A toy robot's left upper arm closes from front and back round its shoulder shaft and elbow; this is the back half. The joint plane holds the shoulder axis. Distances out are from the face of the torso's shoulder ring. The shaft is 12 mm thick and ends in a flange 2.2 to 4.2 mm out, 17 mm front to back, reaching 8.5 mm below the axis and 10.5 above. The ring's face has two opposite tracks, 2.6 mm deep between radii of 8.3 and 12.4 mm, for stops 5 mm wide. With the arm hanging, these stand directly above and below the axis, just behind the joint. The elbow turns on 8 mm trunnions, 35.6 mm over their ends, each with a rubber ring of 2 mm cord for friction. Its centre is 22 mm out and 17 below, tilted 4°. A shield bracket pivots 17.5 mm out and 2 below, its face 22.8 mm behind the joint; its screw is 2.3 × 8 mm. Two 2.6 × 10 mm screws run into posts of the front half, one 12.5 mm out and 14.5 above the axis, the other 28.7 out and 2 above. Each post has a 4.6 mm spigot, 1 mm high. A hand may twist the arm with 0.34 N·m. Make 100,000 a year.

Flange and trunnions are both caught between the halves, so each seat is a half pocket open at the joint, formed by the mould as it opens. The part is ABS, with walls of about 1.9 mm.

A box of ribs encloses the flange. Because the flange reaches 2 mm higher than it does low, the shaft goes in only one way round. Two cheeks, each a plate with three ribs across it, carry the trunnions in half bores of 8.15 mm. A wider groove of 11.3 mm squeezes each rubber ring from 2 mm to 1.65 mm, which gives the elbow its friction. Below the elbow the back wall is cut away, and its edge stops the straight forearm.

Solid from their seats to the outer wall, the flange's box and both cheeks would be nearly 6 mm thick, three times the wall. They would sink on the outside and hold voids. So they are cored from the joint down to the wall, to ribs about 1.2 mm thick at the joint (0.8 mm beside the cut below the elbow) and 1.6 mm at the root. That is still over four fifths of the wall, so faint sinks may show on the outside; a fine spark-eroded texture in the mould would hide them. At 0.34 N·m the flange's corners press on theirs with 0.34/0.017 = 20 N, over a span of only 2 mm.

Each rubber ring lies on the ribs' edges for only about two fifths of its half turn, so it grips less than in a full groove. If the elbow droops in the first mouldings, steel taken off the mould's half rings will tighten it.

Two lugs, 5 mm wide, stand 2.55 mm out of the shoulder end and run in the ring's tracks. At 0.34 N·m each takes 0.34/(2 × 0.0103) = 16.5 N, under 2 MPa in bending.

A round boss meets the shield's bracket and takes its screw. Two deep wells hold the screws that close the arm from behind.

CAD program (CadQuery, mm):

```python
"""Left arm back.

x runs outward from the robot's middle, with the shoulder ring's face at 75; y runs back from the joint; z is the height above the floor, with the shoulder axis at 261.
"""

import math
import cadquery as cq

DRAFT = 1.0
SHOULDER = (0, 261)
ELBOW = (97, 244)  # x, z
SPLAY = 4  # degrees by which the forearms stand out
SHIELD_PIVOT = (92.5, 259)
UPPER_ARM_EDGE = [(78.5, 235.5), (78.5, 284), (88, 285), (101, 280), (114, 261), (118.5, 238)]
UPPER_ARM_HALF = 22
UPPER_ARM_FACET = [(109, 19, 237), (118.5, 7, 238), (112.5, 21, 260)]  # three points of the slope at its outer corner
BIG = {"d": 2.6, "head": 4.9, "post": 5.6, "well": 8.4, "floor": 3}
SMALL = {"d": 2.3}
UPPER_ARM_SCREWS = [(87.5, 275.5), (103.7, 263)]
RING_IN = 61.5
RING_OUT = 75
RING_FACE = 2.6
JOURNAL_D = 12
SHAFT_FLANGE = (77.2, 79.2, 8.5)
FLANGE_KEY = 2
STOP_TRACK, STOP_LUG = (8.3, 12.4), 5  # radii; width
TRUNNION_D = 8
TRUNNION_END = 17.8
ORING_AT = 15.9
ORING_SEAT = 11.3
ELBOW_NOTCH = -0.7  # the upper arm's wall ends so far above the elbow
BRACKET_IN = 22.8


def rect(a0, a1, b0, b1):
    return [(a0, b0), (a1, b0), (a1, b1), (a0, b1)]


def outline(nodes, h, inset=0.0):
    """The corners of a closed x, z polygon at y = h, set in by inset."""
    pts = [complex(*p) for p in nodes]
    hand = math.copysign(1, sum((pts[k - 1].conjugate() * pts[k]).imag for k in range(len(pts))))
    ways = [(p - q) / abs(p - q) for q, p in zip(pts[-1:] + pts, pts)]
    moved = [p + inset * hand * 1j * (u + v) / (1 + (u.conjugate() * v).real) for p, u, v in zip(pts, ways, ways[1:] + ways[:1])]
    return [cq.Vector(p.real, h, p.imag) for p in moved]


def ruled(*sketches):
    """A ruled loft whose flat sides are true planes."""
    polygons = [sketches[0], sketches[-1]]
    for low, high in zip(sketches, sketches[1:]):
        polygons += [[low[k - 1], low[k], high[k], high[k - 1]] for k in range(len(low))]
    faces = [cq.Face.makeFromWires(cq.Wire.makePolygon(p, close=True)) for p in polygons]
    return cq.Workplane(obj=cq.Solid.makeSolid(cq.Shell.makeShell(faces)))


def prism(nodes, start, end, draft=DRAFT, inset=0.0, bevel=0.0):
    """An extrusion along y that narrows from start to end by its draft, and may end in a bevel."""
    lean = inset + (abs(end - start) - bevel) * math.tan(math.radians(draft))
    levels = [outline(nodes, start, inset)]
    if bevel:
        levels.append(outline(nodes, end - math.copysign(bevel, end - start), lean))
    levels.append(outline(nodes, end, lean + bevel))
    return ruled(*levels)


def turned(axis, at, *steps):
    """A revolve through (height, diameter), along x at (y, z) or along y at (x, z)."""
    section = [(steps[0][0], 0), *((h, d / 2) for h, d in steps), (steps[-1][0], 0)]
    if axis == "x":
        return cq.Workplane("XZ", origin=(0, *at)).polyline(section).close().revolve(360, (0, 0), (1, 0))
    section = [(r, h) for h, r in section]
    return cq.Workplane("XY", origin=(at[0], 0, at[1])).polyline(section).close().revolve(360, (0, 0), (0, 1))


def peg(at, d, tip, root, draft=0.6):
    """A round post or cored hole along y, d across at its tip and wider at its root."""
    return turned("y", at, (tip, d), (root, d + 2 * abs(root - tip) * math.tan(math.radians(draft))))


def bore(at, d, start, end):
    return turned("x", at, (start, d), (end, d))


def half_drum(at, d, x0, x1):
    """Half of a round along x, moulded along y: its ends have draft."""
    return bore(at, d, x0 - 1, x1 + 1).intersect(prism(rect(x0, x1, at[1] - d, at[1] + d), 0, d + abs(at[0])))


def pilot(at, screw, mouth, end):
    """A cored hole of 0.8 d for a thread-forming screw, with a lead-in."""
    way, d = math.copysign(1, end - mouth), 0.8 * screw["d"]
    return turned("y", at, (mouth - way * 0.2, d + 0.7), (mouth + way * 0.3, d), (end, d - 0.021 * abs(end - mouth)))


def sink_well(at, screw=BIG):
    """The socket for the post's spigot, the screw's hole and the room for its head."""
    spigot, hole, seat = screw["post"] - 0.8, screw["d"] + 0.3, screw["floor"]
    return turned("y", at, (-1, spigot), (1.1, spigot), (1.1, hole), (seat, hole), (seat, screw["head"] + 0.5), (seat + 80, screw["head"] + 2.2))


def ribs(nodes):
    """A rib that stands from the joint out to the wall."""
    return prism(nodes, 0, 66, -0.6)


def upper_arm_skin(wall=0.0):
    a, b, c = (cq.Vector(*p) for p in UPPER_ARM_FACET)
    facet = cq.Plane(origin=a, xDir=b - a, normal=(c - a).cross(b - a))
    corner = cq.Workplane(facet).workplane(offset=-wall).rect(200, 200).extrude(100)
    return (
        prism(UPPER_ARM_EDGE, 0, UPPER_ARM_HALF - wall, 1.5, wall, 5 - wall)
        .cut(corner)
        .union(half_drum(SHOULDER, 40 - 2 * wall, RING_OUT + 0.05 + wall * 0.9, 82 + wall))
    )


def tilted(solid):
    """From the elbow's frame to the robot's."""
    return solid.rotate((0, 0, 0), (0, 1, 0), -SPLAY).translate((ELBOW[0], 0, ELBOW[1]))


def make_left_arm_back():
    x0, x1, half = SHAFT_FLANGE

    # Ribs carry the seats of flange and trunnions; between them the room is cored from the joint down to the wall
    flange_box = ribs(rect(74, x1 + 1.2, SHOULDER[1] - half - 1.2, SHOULDER[1] + half + FLANGE_KEY + 1.2))
    for k in (-1, 0, 1):
        z = SHOULDER[1] + FLANGE_KEY / 2 + k * 6.6
        flange_box = flange_box.cut(prism(rect(x0 + 0.1, x1 - 0.1, z - 2.7, z + 2.7), -1, 30, 0.6))
    cheeks = [tilted(ribs(rect(hand * 13.7, hand * 14.9, -12, 7.4))) for hand in (-1, 1)]
    cheeks += [tilted(ribs(rect(hand * 14.3, hand * 21, z - 0.6, z + 0.6))) for hand in (-1, 1) for z in (-2, 1.5, 5)]  # from each cheek's plate out to the wall
    # Tubes in which the screws' heads lie
    wells = [peg(at, BIG["well"], -1, 70) for at in UPPER_ARM_SCREWS]

    room = upper_arm_skin(1.85)
    for solid in (flange_box, *cheeks, peg(SHIELD_PIVOT, 5, 17.6, 30), *wells):
        room = room.cut(solid)

    plate = prism([(79.6, 245), (84, 248), (84, 268), (79.6, 264)], 15, UPPER_ARM_HALF + 0.2, 3, 0, 0.8)
    piece = (
        upper_arm_skin()
        .union(plate)
        .union(peg(SHIELD_PIVOT, 9, BRACKET_IN, 20.5, 3))
        .cut(room)
        .cut(tilted(prism(rect(-14, 14, -16, ELBOW_NOTCH), 26, -1, -0.6, 0.2)))
        .cut(prism(rect(x0, x1, SHOULDER[1] - half, SHOULDER[1] + half + FLANGE_KEY), -0.1, half + 0.1, DRAFT, -0.05))
        .cut(bore(SHOULDER, JOURNAL_D + 0.1, 73, x0 + 0.5))
        .cut(bore(SHOULDER, 7, x1 - 0.5, x1 + 3))
        .cut(pilot(SHIELD_PIVOT, SMALL, BRACKET_IN, 17))
    )

    seat = [
        (12, TRUNNION_D + 0.15),
        (ORING_AT - 1.2, TRUNNION_D + 0.15),
        (ORING_AT - 1.15, ORING_SEAT),
        (ORING_AT + 1.15, ORING_SEAT),
        (ORING_AT + 1.2, TRUNNION_D + 0.15),
        (TRUNNION_END - 0.3, TRUNNION_D + 0.15),
        (TRUNNION_END + 0.2, TRUNNION_D - 2),
    ]
    for hand in (-1, 1):
        piece = piece.cut(tilted(turned("x", (0, 0), *((hand * x, d) for x, d in seat))))

    # the shoulder's stops
    inner, outer = STOP_TRACK[0] + 0.25, STOP_TRACK[1] - 0.25
    for way in (-1, 1):
        lug = prism(rect(RING_OUT - RING_FACE + 0.1, RING_OUT + 1, SHOULDER[1] + way * inner, SHOULDER[1] + way * 14), 0, STOP_LUG)
        piece = piece.union(lug.intersect(bore(SHOULDER, 2 * outer, RING_IN, RING_OUT + 2)))

    for at in UPPER_ARM_SCREWS:
        piece = piece.cut(sink_well(at))
    return piece


result = make_left_arm_back()
```
